- A distance piece on the fixed axles of belt wheels, between two ball bearings or between a bearing and the wall beside it.
- The axle is 10 mm in diameter.
- Bearings are 10 × 22 × 6 mm. Their inner rings measure 13.8 mm outside, and seals begin right beyond that.
- In every place the gap to fill is 12 mm.
- It stands still, while the bearing's outer ring and the wheel turn round it. The wheel's bore is 20 mm.
- On some axles screws squeeze the whole row endwise with up to 5 kN.
- Each robot has nine, so 1,080 a year.

The sleeve may touch only the inner rings, so its outside is the first thing to settle. At 13 mm it stays 0.4 mm inside the ring's edge all round. The bore is 10.2 mm, so it slides onto the axle by hand; even pushed to one side by that play, it still clears the seal.

That leaves a wall of 1.4 mm and an end face of 51 mm². The 5 kN of squeeze gives 98 MPa, which C45 takes without the ends spreading.

Length is what matters for the bearings, so each sleeve is turned from bar and then faced to 12 mm in a collet, which keeps its ends square. Tumbling takes off the burrs that would tilt a ring, and blackening keeps rust away. One size serves all nine places.

The model, in OpenSCAD:

```openscad
// Bearing sleeve.

$fn = 96;

PULLEY_W = 24;
IDLER_BEARING = [10, 22, 6, 13.8];
SLEEVE_D = 13;
SLEEVE_BORE = 10.2;

length = PULLEY_W - 2 * IDLER_BEARING[2];
eps = 0.01;

difference() {
    cylinder(d = SLEEVE_D, h = length);
    translate([0, 0, -eps])
        cylinder(d = SLEEVE_BORE, h = length + 2 * eps);
}
```
